The outside slider of a magnetic rodless cylinder needs a housing for a stack of rings 16.95 mm across. Two circlips for a 17 mm bore hold the stack; each is 1 mm thick, needs a groove 17.8 mm across and 1.1 mm wide, and has its outer face 17.8 mm from the middle. A bracket with four M3 screws takes the load from one side: 53.9 N along the axis, and 3.9 N across it. The stack is slimmer, 16 mm across, between 12.5 and 15.3 mm from the middle, which leaves room for screw tips. In a rare overrun a 2 kN blow passes through the stack into one circlip, which bears on about 7.7 mm² of its groove. The housing must stay within 25 x 25 mm; 10,000 are built a year.

A constant square section with a hole calls for a hollow extrusion in 6063-T6. It is sawn, tapped while the wall is still thick, and then bored to 17 mm right through, so that both circlip grooves share one axis.

At 20 mm square the wall is 1.5 mm at the flats, enough for these loads, while the corners have the depth for screws. Each hole therefore sits 7.5 mm off the centre line. At 14 mm from the middle it lies over the slim part of the stack, 1.2 mm short of the groove. The inner side of each hole breaks into the bore about 4 mm down, so screws may reach 4.5 mm and no more.

The length is 38 mm, which leaves a 1.2 mm lip outside each groove. The rare blow puts 2000 / 7.7 = 260 MPa on the groove's edge. That is above yield, so the edge will bed in slightly; tests must show how often it can take this.

CAD program (build123d, mm):

```python
"""Slider body. The tapped face looks to +y."""

import math
from build123d import *

TUBE_D = 12
EDGE = 0.3  # usual chamfer and lead-in
DRILL_POINT = 118
M3, M3_PITCH, M3_CORE = 3, 0.5, 2.5
SLIDER_W, SLIDER_L, SLIDER_BORE = 20, 38, 17
SLIDER_CORNER = 0.4
SNAP_GROOVE_D, SNAP_GROOVE_W, SNAP_LIP = 17.8, 1.1, 1.2  # groove for a 17 mm bore ring
LOAD_ALONG, LOAD_ACROSS = 28, 15  # four M3 holes for the load in the +y face, 1 mm or more from sides and grooves
LOAD_DEPTH, LOAD_SINK = 4.5, 3.2
M3_RUNOUT = 1.5 * M3_PITCH  # drilled below the thread
LOAD_TAPPED = LOAD_DEPTH + 2 * M3_PITCH  # with the tap's lead


def annulus(outside, inside, z=0):
    """A ring's outline at height z."""
    with BuildSketch(Plane.XY.offset(z)) as sketch:
        Circle(outside / 2)
        Circle(inside / 2, mode=Mode.SUBTRACT)
    return sketch.sketch


def point_length(d):
    """The length of a drill's point."""
    return d / 2 / math.tan(math.radians(DRILL_POINT / 2))


def drilled(d, depth):
    """A blind hole from z = 0 downward, with the drill's point."""
    with BuildPart() as hole:
        with BuildSketch(Plane.XZ):
            Polygon((0, 0), (0, -depth - point_length(d)), (d / 2, -depth), (d / 2, 0), align=None)
        revolve(axis=Axis.Z)
    return hole.part


with BuildPart() as body:
    with BuildSketch() as section:
        Rectangle(SLIDER_W, SLIDER_W)
        chamfer(section.vertices(), SLIDER_CORNER)
        Circle(SLIDER_BORE / 2, mode=Mode.SUBTRACT)
    extrude(amount=SLIDER_L / 2)
    chamfer(body.edges().group_by(Axis.Z)[-1], EDGE)
    extrude(annulus(SNAP_GROOVE_D, TUBE_D, SLIDER_L / 2 - SNAP_LIP), amount=-SNAP_GROOVE_W, mode=Mode.SUBTRACT)
    mirror(about=Plane.XY)
    with Locations(Plane((0, SLIDER_W / 2, 0), x_dir=(0, 0, 1), z_dir=(0, 1, 0))):
        with GridLocations(LOAD_ALONG, LOAD_ACROSS, 2, 2):
            add(drilled(M3_CORE, LOAD_TAPPED + M3_RUNOUT), mode=Mode.SUBTRACT)
            CounterSinkHole(M3 / 2, LOAD_SINK / 2, LOAD_TAPPED, 90)

result = body.part
```
